This deck hangs under a multirotor's hub and carries its power electronics. The landing gear hangs from it on rubber dampers. Positions are from the deck's centre, with +y to the rear.

- Four posts above, M3, at (±57.2, ±33)
- Four dampers below, M3 studs, at (±38, ±33)
- Power board above, 53 mm square, live underneath, M3 holes at (±22.5, ±22.5)
- Servo leads drop through the board's centre
- Six supply leads leave the board's underside between x = ±16, near y = -12, and run forward below the deck in a flat row 20.6 mm wide; their pull must not reach the board
- Speed controllers, 45 x 24 mm, lie at (±31.5, -54) and, lengthwise, at (0, 58.5); they may overhang

A hard landing pushes each damper up with 77 N. Dry use. 200 a year.

Landing sets the thickness. Each damper is 19 mm from its post, so 77 N makes about 1.5 N m. Spread over a 20 mm wide strip, that is about 70 MPa at 2.5 mm and 111 MPa at 2 mm. Phenolic laminate bears about 100 MPa, so the deck is 2.5 mm. The laminate also insulates below the live board, and routing gives every hole in one setting without tooling.

The outline is 126 x 144 mm with cut corners. It encloses all posts and gives the controllers their seat; the rear one overhangs by 9 mm, and the front ones at the cut corners.

A 37 x 42 mm opening, centred 11 mm forward, lets the supply and servo leads through and passes between the board's screws. Ahead of it, two 7 x 2 mm slots at x = ±11.3 take a cable tie round the flat row of leads, so a tug ends at the deck. There is also a 36 x 14 mm slot on each side.

The model, in CadQuery:

```python
"""Power deck."""

import math
import cadquery as cq

DECK_T = 2.5
M3_CLEAR = 3.2
ROOT_BOLTS = (37, 66)
TIE_W = 4.8
HUB_HALF = (63, 72)
HUB_FLAT = (34, 40)
HUB_CORNER_R = 8
DECK_POST_ANGLES = (210, 330, 30, 150)
DECK_OPENING, DECK_OPENING_Y = (37, 42), -11  # the inlet leads rise through it to the board
DECK_SLOT, DECK_SLOT_X = (36, 14), 46
BOARD_HOLES = 45
POWER_D, BENCH_D, OUTLET_D = 5, 3.5, 1.8  # silicone leads of 10, 14 and 20 AWG
LEAD_DS, LEAD_TIE_Y = (BENCH_D, BENCH_D, POWER_D, POWER_D, OUTLET_D, OUTLET_D), -38.5  # side by side under the deck, where a tie takes their pull off the pads
LEAD_HALF = sum(LEAD_DS) / 2
DAMPER = (38, 33)


def polar(r, angle):
    return r * math.cos(math.radians(angle)), r * math.sin(math.radians(angle))


def corners(x, y):
    return [(-x, -y), (x, -y), (x, y), (-x, y)]


def both_sides(points):
    return [(side * x, y) for side in (-1, 1) for x, y in points]


DECK_POSTS = [polar(ROOT_BOLTS[1], a) for a in DECK_POST_ANGLES]
BOARD_SCREWS = corners(BOARD_HOLES / 2, BOARD_HOLES / 2)


def hub_outline():
    (x, y), (flat_x, flat_y) = HUB_HALF, HUB_FLAT
    return [(x, -flat_y), (x, flat_y), (flat_x, y), (-flat_x, y), (-x, flat_y), (-x, -flat_y), (-flat_x, -y), (flat_x, -y)]


opening = (
    cq.Workplane("XY")
    .center(0, DECK_OPENING_Y)
    .rect(*DECK_OPENING)
    .extrude(DECK_T)
    .edges("|Z")
    .fillet(4)
)

result = (
    cq.Workplane("XY")
    .polyline(hub_outline())
    .close()
    .extrude(DECK_T)
    .edges("|Z")
    .fillet(HUB_CORNER_R)
    .cut(opening)
    .faces(">Z")
    .workplane(origin=(0, 0, DECK_T))
    .pushPoints(both_sides([(LEAD_HALF + 1, LEAD_TIE_Y)]))
    .slot2D(TIE_W + 2.2, 2, 90)
    .cutThruAll()
    .pushPoints(both_sides([(DECK_SLOT_X, 0)]))
    .slot2D(*DECK_SLOT, 90)
    .cutThruAll()
    .pushPoints(DECK_POSTS + BOARD_SCREWS + corners(*DAMPER))
    .hole(M3_CLEAR)
)
```
